Design the lug that hinges the deck of a 1000 kg scissor lift table to the forked top of a lifting arm. There is one at each side of the deck.

Positions are from the hinge pin's axis, with the deck level:

- Deck sheet: underside 52 mm above.
- Frame cross tube: its upright face is 100 mm behind, and reaches 60 mm down from the sheet. The lug is carried by this tube and the sheet.
- Fork: 40 mm wide inside. The arm points forward and swings from 5 to 43° below level. Its upper wall starts 40 mm in front of the pin, and its lower wall lies 68 mm from the pin.
- Pin: 25 mm, in two lined bushes with a 28 mm seat. Each is 16.5 mm long, including a flange 1.5 mm thick.

With 1500 kg on the deck, each lug takes 4.8 kN downward and must not set. An edge load can lift it with 0.5 kN. The make is 600 a year, for dry indoor use.

The pin supports the deck 100 mm in front of the cross tube, so the lug is a short, deep bracket. I saw it from S355 flat bar, with one slanted cut, and bore it for the bushes. Every outside face is flat, so it needs no milled outline.

It is 35 mm thick. With two 1.5 mm flanges that makes 38 mm in the 40 mm fork, or 1 mm free at each side. The two bushes reach 15 mm into the bore from each end, and 1 mm chamfers lead them in.

The top lies against the deck sheet and the back against the tube. The underside rises at 12° toward the tube. A level underside 25 mm below the pin would hang 17 mm below the tube, with nothing there to weld to. The back is still 56 mm high: 4.8 kN × 100 mm on 35 × 56 mm gives about 26 N/mm².

The front ends 25 mm from the pin, clear of the arm's upper wall.

The part in OpenSCAD (millimetres):

```openscad
// Deck lug. Reaches back to the cross tube.

$fn = 96;

FRAME_TUBE = [40, 60, 3];  // wide, high, wall
CROSS_TUBE_X = -947;
TRACK_T = 20;
ROLLER_D = 64;
HUB_W = 35;
PIVOT_X = -827;
PIVOT_DROP = TRACK_T + ROLLER_D / 2;  // of the upper pins, under the deck
AXLE_D = 25;
FORK_BUSH = [AXLE_D, 28, 16.5, 35, 1.5];
PIVOT_LUG_R = 25;
DECK_LUG_SLANT = 12;
DECK_LUG_BACK = CROSS_TUBE_X + FRAME_TUBE[0] / 2 - PIVOT_X;
SEAT_LEAD = 1;
eps = 0.01;

// The bore for two bushes, along z, with a lead at each end.
module bush_seat() {
    r = FORK_BUSH[1] / 2;
    end = HUB_W / 2 + eps;
    lead = SEAT_LEAD + eps;
    rotate_extrude()
        polygon([
            [0, -end],
            [r + lead, -end],
            [r, -end + lead],
            [r, end - lead],
            [r + lead, end],
            [0, end]
        ]);
}

// A bar with these corners [x, z] and a seat for two bushes on the y axis.
module pivot_block(corners) {
    rotate([90, 0, 0])
        difference() {
            linear_extrude(height = HUB_W, center = true)
                polygon(corners);
            bush_seat();
        }
}

underside = [for (x = [DECK_LUG_BACK, PIVOT_LUG_R]) [x, -PIVOT_LUG_R - x * tan(DECK_LUG_SLANT)]];

pivot_block(concat(underside, [[PIVOT_LUG_R, PIVOT_DROP], [DECK_LUG_BACK, PIVOT_DROP]]));
```
